- Purpose: stop a throttle needle from being screwed right out of an aluminium cap while the cylinder is under pressure.
- Seat: reamed hole 7 H7, 5 mm deep from the cap's surface, with a 6 mm bore below it.
- Needle: 5.9 mm head below, 3.8 mm stem that turns and slides through this part; a screwdriver must reach the stem's end, which lies between 0.5 and 2.5 mm below the surface.
- Push from below: 28 N at 10 bar, plus the force of a fitter's screwdriver on an M5 x 0.5 thread.
- Must not stand above the surface.
- 1,000 a year, indoors.

The seat is reamed and has no thread or groove, so this is a pressed ring. A knurl measures 7.09 mm over its crests and bites into the aluminium. A plain cylinder would depend on a much closer tolerance to hold as well.

The bore is 4.1 mm: the 3.8 mm stem turns freely, while the 5.9 mm head is caught by 0.9 mm all round. A height of 3 mm gives the knurl length to grip and leaves the ring 2 mm below the surface, where it cannot be knocked and the screwdriver still finds the slot. A small lead-in starts it straight.

It is turned, knurled and parted off from C360 brass bar, which machines quickly, then nickel plated.

The model, in CadQuery:

```python
"""Needle guide. Knurled outside; it keeps the needle from being screwed out under pressure."""

import cadquery as cq

LEAD_IN = 0.5
GUIDE_D = 7
GUIDE_BORE = 4.1
GUIDE_HEIGHT = 3
GUIDE_PRESS, GUIDE_LEAD = 0.09, 0.15  # over the crests of its knurl, in a seat reamed H7; its lead-in

r = (GUIDE_D + GUIDE_PRESS) / 2
bore_r = GUIDE_BORE / 2

result = (
    cq.Workplane("XZ")
    .polyline([
        (bore_r, 0),
        (r - GUIDE_LEAD, 0),
        (r, LEAD_IN),
        (r, GUIDE_HEIGHT),
        (bore_r, GUIDE_HEIGHT),
    ])
    .close()
    .revolve(360, (0, 0, 0), (0, 1, 0))
)
```
